- The rod lifts a capacitor's moving electrodes by 20.2 mm, keeps them centred and stops them at full mesh. Datum: its shoulder on the electrode plate, z = 0, at full mesh.
- Plate: socket 10 mm in diameter and 5 mm deep, brazed near 800 °C.
- Stop: a fixed floor with its upper face at z = 23.7 and a 13.5 mm hole. The rod is inserted through this hole from above.
- Guide: a bronze bore of 18.00 mm from z = 25.2 upward; play about 0.015 mm.
- Nut: its shoulder rests on the rod's top at z = 57.7, with an M12 × 1 shank 9 mm long below. A 7.94 mm screw reaches up to 21.2 mm below that shoulder.
- The nut's tightening torque must not reach the thin bellows, which stands on the plate round the rod.
- 500 N onto the stop when the motor stalls; the rod also leads heat up from the plate.
- In air; 2,000 a year.

Heat must climb the rod, and its foot is brazed to the electrode plate, so it is oxygen-free copper. It is turned, then ground and nickel plated for sliding in bronze.

A 13 mm stem passes the 13.5 mm hole. Above it the head, 34 mm long, is too wide to follow and lands on the floor. The landing ring between 13.5 and 17.4 mm is 94 mm², so 500 N gives 5.3 MPa, little even for softened copper. The head is ground to 17.975 mm; plating brings the play down to 0.015 mm.

From the top an M12 × 1 thread takes the nut, and an 11 mm bore goes on to 30 mm, which clears the screw by 8.8 mm. A 2.5 mm slot across the top lets a key hold the rod while the nut is tightened.

The model, in CadQuery:

```python
"""Moving rod. z = 0 is the shoulder that stands on the moving plate."""

import cadquery as cq

FIT = 0.03  # play of a sliding or centring fit, off the shaft
EDGE = 0.3
FINE = 1  # pitch of the M12 thread
SPIGOT_L = 3
BASE_RIM = 5
BASE_T = BASE_RIM + SPIGOT_L
SPAN = 23.8
PLATE_T = 2
PLATE_Z = BASE_T + SPAN
CUFF_L = 2.5
BELLOWS_Z = PLATE_Z + PLATE_T
TUBE_Z = 57.5
TUBE_FLOOR = 2.5
ROD_D, ROD_PLAY, HEAD_L, STEM_D, FOOT_D, FOOT_L = 18, 0.025, 34, 13, 10, 4.8  # its nickel leaves 0.015 of play
ROD_BORE_L, ROD_TAP, MOUTH_D, MOUTH_L, KEY_W = 30, 10.6, 12.2, 3, 2.5
ROD_Z = BELLOWS_Z + CUFF_L
STEM_L = TUBE_Z + TUBE_FLOOR - ROD_Z
ROD_L = STEM_L + HEAD_L
SHANK_D = 12

foot_d, head_d = FOOT_D - FIT, ROD_D - ROD_PLAY
foot = cq.Workplane("XY").circle(foot_d / 2).extrude(-FOOT_L).faces("<Z").edges().chamfer(EDGE)
stem = cq.Workplane("XY").circle(STEM_D / 2).extrude(STEM_L)
head = (
    cq.Workplane("XY", origin=(0, 0, STEM_L))
    .circle(head_d / 2)
    .extrude(HEAD_L)
    .edges("%CIRCLE")
    .chamfer(EDGE)
)

rod = (
    stem.union(foot)
    .union(head)
    .faces(">Z").workplane().hole(SHANK_D - FINE, ROD_BORE_L)
    .faces(">Z").workplane().hole(SHANK_D, ROD_TAP)
    .faces(">Z").workplane().hole(MOUTH_D, MOUTH_L)
)

# a tubular key holds it here while the nut is tightened
key = cq.Workplane("XY", origin=(0, 0, ROD_L)).box(ROD_D, KEY_W, KEY_W)

result = rod.cut(key)
```
